The thumb of a paralysed hand sits in this part, which hangs under the last segment of a powered chain and moves the thumb both ways with 3 to 4 N at its pad. 100 a year.

Origin: the segment's rear face, x to the thumb's end, z away from the skin. Under the segment the thumb is 19 mm wide and 18 thick, its back at z = -2.4 and the axis it bends about at z = -10; its end is near x = 40.

The segment is 14 mm long. Its belly, 13 mm wide, reaches down to z = -1 and ends on a slant from x = 4.9 to 6.8; ahead of it the underside is at z = 2. Wings lie at z = 2 to 3.4, out to y = ±8.7, with 1.2 mm openings at x = 4.7, 9.3 and 11.7, y = ±7.3. An M2.5 screw at x = 9.7 comes up from below with a steel plate of 7.6 x 11 x 0.6 mm, whose middle is at x = 10.9. The screw pinches the drive's wires and stops on them with the underside of its head, on which the plate lies, at z = 0.4. Round it the segment's underside is open from x = 7.1 to 12.3, 8.4 mm wide. Workshops turn that screw with the stall in place. A silicone strip joins at x = 3.5 and pulls back with 15 to 25 N when the thumb is fully bent. It must grip smooth objects.

Silicone grips, stretches over a thumb joint and suits bare skin. It is pressed round a core and peeled off it, which allows a closed end and a roof with undercuts in one piece.

The thimble is 47 mm long with a domed end and a 1.5 mm wall, thin enough to feel soft and to peel. The mould parts at z = -10.5, near its widest height.

The roof is the thick end of the strip. Beads reach over the wings, and studs of 1.1 mm stand in their openings, which keep the roof in place along the segment. A hollow takes the segment's belly with 0.1 mm play.

Under the screw, a recess of 7.8 x 11.2 mm lets plate and screw head lie clear of the skin and leaves 1 mm of roof between plate and segment. That just fills the gap when the screw stops on the wires, so the plate keeps the roof up but hardly squeezes it, and gives little grip against the strip's pull. Nor can the studs carry that: the six have 5.7 mm² together, on which 25 N are 4.4 MPa, too much for soft silicone. The belly's end takes a share, but the wall between its hollow and the recess thins to 0.7 mm. As drawn, the stall can creep back and tear its studs. It must also be bonded to the segment's primed underside with silicone adhesive, kept out of the opening round the screw; the 65 mm² there bring 25 N down to 0.4 MPa. The screw's 2.7 mm hole is repeated in the floor, so a key reaches the screw once the thumb is out.

The part in build123d (millimetres):

```python
"""Thumb stall."""

import math
from bisect import bisect
from functools import cache
from itertools import accumulate
from typing import NamedTuple
from build123d import *

MID = Align.CENTER
MAX = Align.MAX
DOWN = (0, 0, -1)
AHEAD = (1, 0, 0)
STRIP = 2
WIRE_Z = 7
WIRE_D = 1.2
SEAM, EDGE = 0.05, 0.6  # each end face stands back by SEAM
NARROW_L = 7
TIP_L = 14
FINGER_CAP = [(0, 0.97, 0.98), (3, 0.9, 1), (6, 0.76, 1), (9, 0.56, 0.96), (11.5, 0.33, 0.82), (13, 0.12, 0.55)]  # x, and its share of the tip's height and width
BELLY_Y = 6.5
BELLY_LOW = -1
TIP_BELLY = (4.9, 6.8)
WING_T = 1
WING_Z = 2
WING_HOLE = 1.2
WING_SPAN = 2.8
BARB = 0.8
STUD_X = 1.2
BEAD = 0.9
PAD_PLAY = 0.1
PAD_HOLLOW = -2.4
PAD_LOW = -2.5
PAD_LAP = 0.15
ANCHOR_X = 7.2
ANCHOR_L = 5
ANCHOR_SCREW_L = 6
ANCHOR_SCREW = Plane((ANCHOR_X + ANCHOR_L / 2, 0, WIRE_Z - WIRE_D / 2 - ANCHOR_SCREW_L), x_dir=AHEAD, z_dir=DOWN)  # under its head
STALL_PLATE_L, STALL_PLATE_W, STALL_PLATE_T, STALL_PLATE_R, STALL_PLATE_OFF, STALL_PLATE_HOLE = 7.6, 11, 0.6, 1.5, 1.2, 2.7


class Size(NamedTuple):
    """The section of a segment: radius of its back, half widths at shoulder and waist, and between the lips of the silicone; radius of its end edges; the silicone's lower edge."""
    back: float
    shoulder: float
    waist: float
    lip: float
    edge: float
    skirt: float


NARROW = Size(6.75, 6.8, 5.9, 6.7, EDGE / 2, PAD_LOW)
STALL_WALL = 1.5
STALL_DOME = 13
STALLS = {
    "thumb": [(-5, -11, 11, -21, 1.5), (8, -11, 11, -22, 1.5), (24, -11, 11, -22, 3), (42, -10, 10, -18, 2)],
    "index": [(-8, -11, 12, -21.5, 1.5), (10, -10, 12, -21, 1.5), (25, -9, 12.5, -19, 1.5), (44, -7, 12.5, -18, 0)],
    "middle": [(-8, -11, 12, -21.5, 1.5), (10, -11, 11.5, -21, 1.5), (35, -10, 11.5, -19, 1.5), (66, -8, 11, -17, 1)],
    "ring": [(-8, -14, 8.5, -21.5, 1.5), (10, -14, 8, -21, 1.5), (32, -15, 5.5, -19, 1.5), (61, -17, -1, -17, 1)],
}
LITTLE_STALL = [(-15, 9.8, 26.5, -25, -2.5), (-4, 8.5, 25, -24, -2), (16, 1.5, 20, -21, -1), (37, -4, 16, -17, -1)]


def section(x, y0, y1, z0, z1, n):
    """The outline across X at x, y0 to y1 wide and z0 to z1 high. n: 2 an ellipse, 3 full, 6 nearly square."""
    y, z, edges = (y0 + y1) / 2, (z0 + z1) / 2, []
    for high in (z1 - z, z0 - z):
        turns = [k * math.pi / 200 for k in range(201)]
        fine = [Vector(x, y + (y1 - y) * math.copysign(abs(math.cos(t)) ** (2 / n), math.cos(t)), z + high * round(math.sin(t), 9) ** (2 / n)) for t in turns]
        run = [0, *accumulate((b - a).length for a, b in zip(fine, fine[1:]))]
        spots = [(bisect(run, s := run[-1] * k / 8) - 1, s) for k in range(1, 8)]
        points = [fine[0], *(fine[i] + (fine[i + 1] - fine[i]) * ((s - run[i]) / (run[i + 1] - run[i])) for i, s in spots), fine[-1]]
        ways = [Vector(0, 0, way * high).normalized() * (run[-1] / 8) for way in (1, -1)]
        edges.append(Edge.make_spline(points, ways, parameters=list(range(9)), scale=False))
    return Wire(edges)


def hermite(t, h, a, b, p, q):
    """The cubic from a with slope p to b with slope q, over a step h."""
    return (1 + 2 * t) * (1 - t) ** 2 * a + t * (1 - t) ** 2 * h * p + t * t * (3 - 2 * t) * b + t * t * (t - 1) * h * q


def thimble(rows, wall=0, past=0):
    """A finger's shape along X, with a domed end. With wall: the room inside it, which runs on past the mouth."""
    start, end, depth = rows[0][0] - past, rows[-1][0] - wall, STALL_DOME - wall
    count = round((end - depth - start) / 6)
    stations = [(start + (end - depth - start) * k / count, 1) for k in range(count)]
    stations += [(end - depth + depth * math.sin(math.radians(a)), math.cos(math.radians(a))) for a in (0, 20, 38, 54, 68, 78, 85)]
    wires = []
    for x, f in stations:
        y0, y1, z0, z1 = (eased(x, [row[0] for row in rows], [row[k] for row in rows]) for k in range(1, 5))
        y, z, wide, high = (y0 + y1) / 2, (z0 + z1) / 2, ((y1 - y0) / 2 - wall) * f, ((z1 - z0) / 2 - wall) * f
        wires.append(section(x, y - wide, y + wide, z - high, z + high, 2.3))
    return Solid.make_loft(wires)


def across(x, y=0, z=0):
    """The plane square to X through that point."""
    return Plane((x, y, z), x_dir=(0, 1, 0), z_dir=(1, 0, 0))


def rod(plane, d, length):
    """A cylinder that stands on the plane, or hangs under it if its length is negative."""
    return Solid.make_cylinder(d / 2, abs(length), plane.offset(min(length, 0)))


def block(x0, x1, y0, y1, z0, z1):
    return Solid.make_box(abs(x1 - x0), abs(y1 - y0), abs(z1 - z0), Plane((min(x0, x1), min(y0, y1), min(z0, z1))))


def cut(*shapes):
    add(list(shapes), mode=Mode.SUBTRACT)


def eased(x, xs, values):
    """A value between stations, on a curve that never overshoots them."""
    rates = [(v - u) / (b - a) for a, b, u, v in zip(xs, xs[1:], values, values[1:])]
    slopes = [rates[0], *(2 * p * q / (p + q) if p * q > 0 else 0 for p, q in zip(rates, rates[1:])), 0]
    if x <= xs[0] or x >= xs[-1]:
        return values[-1] if x > xs[0] else values[0] + slopes[0] * (x - xs[0])
    k = bisect(xs, x) - 1
    h = xs[k + 1] - xs[k]
    return hermite((x - xs[k]) / h, h, values[k], values[k + 1], slopes[k], slopes[k + 1])


def stud_y(size):
    return size.waist + WING_SPAN / 2


def tip_belly(play=0):
    """The segment's belly, or with play its room in the stall."""
    foot, top = (x + play for x in TIP_BELLY)
    with BuildPart() as floor:
        with BuildSketch(Plane.XZ):
            Polygon((SEAM, BELLY_LOW - play), (foot, BELLY_LOW - play), (top, STRIP), (SEAM, STRIP), align=None)
        extrude(amount=BELLY_Y + play, both=True)
    return floor.part


def ribbon(size, x, trough=True):
    """The strip's section: an underside that lies on the back of the hand or finger, a trough for the bellies, and on each side a bead that reaches over the wing."""
    tip, top, lip, drop = size.waist + WING_SPAN, WING_Z + WING_T + BARB / 2, size.lip, size.skirt - PAD_HOLLOW
    hem = (tip - 0.3, size.skirt)
    under = [hem, *[(hem[0] * share, PAD_HOLLOW + drop * share ** 2.5) for share in (0.75, 0.4)]]
    with BuildSketch(across(x)) as outline:
        with BuildLine():
            Spline(*under, (0, PAD_HOLLOW), *[(-u, v) for u, v in under[::-1]])
            Line((-tip, STRIP), (tip, STRIP))
            for s in (1, -1):
                flank = [hem, (tip + BEAD - 0.3, size.skirt + 1), (tip + BEAD, max(0.5, size.skirt + 2)), (tip + BEAD, top - 0.4), (tip - 0.2, top + BEAD), (lip, top + BEAD)]
                Spline(*[(s * y, z) for y, z in flank])
                Polyline((s * lip, top + BEAD), (s * lip, top), (s * tip, top), (s * tip, STRIP))
        make_face()
        if trough:
            with Locations((0, STRIP)):
                Rectangle(2 * (BELLY_Y + PAD_PLAY), STRIP - BELLY_LOW + PAD_PLAY, align=(MID, MAX), mode=Mode.SUBTRACT)
    return outline.sketch.face()


def studs(size, *xs):
    """They stand in the wings' openings."""
    return [rod(Plane((x, side * stud_y(size), STRIP - 0.5)), WING_HOLE - 0.1, WING_T + 0.5) for x in xs for side in (1, -1)]


@cache
def stall_strip(digit):
    """The end of the strip, which is the stall's roof under the tip."""
    start, end = NARROW_L / 2 - PAD_LAP, TIP_L + (2.5 if digit == "thumb" else 7)
    with BuildPart() as strip:
        extrude(ribbon(NARROW, start, trough=False), end - start, dir=(1, 0, 0))
        with BuildSketch(Plane.XY.offset(-5)):
            with Locations((end, 0)):
                RectangleRounded(2 * end, 2 * (NARROW.waist + WING_SPAN + 2), 4, align=(MAX, MID))
        extrude(amount=12, mode=Mode.INTERSECT)
    return strip.part


@cache
def stall_rooms(digit):
    """The rooms for the fingers in a stall, with the recess in which the plate and the screw's head lie clear of the skin."""
    with BuildPart() as room:
        add(thimble(STALLS[digit], STALL_WALL, 1))
        cut(stall_strip(digit))
        with BuildSketch(ANCHOR_SCREW.offset(-STALL_PLATE_T)):
            with Locations((STALL_PLATE_OFF, 0)):
                RectangleRounded(STALL_PLATE_L + 0.2, STALL_PLATE_W + 0.2, STALL_PLATE_R)
        extrude(amount=8)
    return [room.part, *[thimble(LITTLE_STALL, STALL_WALL, 1)] * (digit == "ring")]


@cache
def stall_outside(digit):
    """A stall before it is hollowed: the finger's shape, and the end of the strip with its beads."""
    start, mouth = NARROW_L / 2 - PAD_LAP, STALLS[digit][0][0]
    with BuildPart() as stall:
        add(thimble(STALLS[digit]))
        with BuildSketch(Plane.XZ):
            Polygon((start, 5), (start, PAD_LOW - 0.7), (0, PAD_LOW - 0.7), (mouth - 1, -9), (mouth - 1, 5), align=None)
        extrude(amount=20, both=True, mode=Mode.SUBTRACT)
        if digit == "ring":
            add(thimble(LITTLE_STALL))
        add(stall_strip(digit))
        if digit != "thumb":  # the bed under the cap
            add(block(TIP_L, TIP_L + FINGER_CAP[-1][0], -3.5, 3.5, 0.2, STRIP))
        add(studs(NARROW, NARROW_L / 2 + STUD_X, *(TIP_L - NARROW_L / 2 + x for x in (-STUD_X, STUD_X))))
        cut(tip_belly(PAD_PLAY))
        cut(rod(ANCHOR_SCREW.offset(-2), STALL_PLATE_HOLE, 30))  # for the anchor screw, and in the floor for its key
    return stall.part


def finger_stall(digit):
    with BuildPart() as stall:
        add(stall_outside(digit))
        cut(*stall_rooms(digit))
    return stall.part


@cache
def make_thumb_stall():
    return finger_stall("thumb")


result = make_thumb_stall()
```
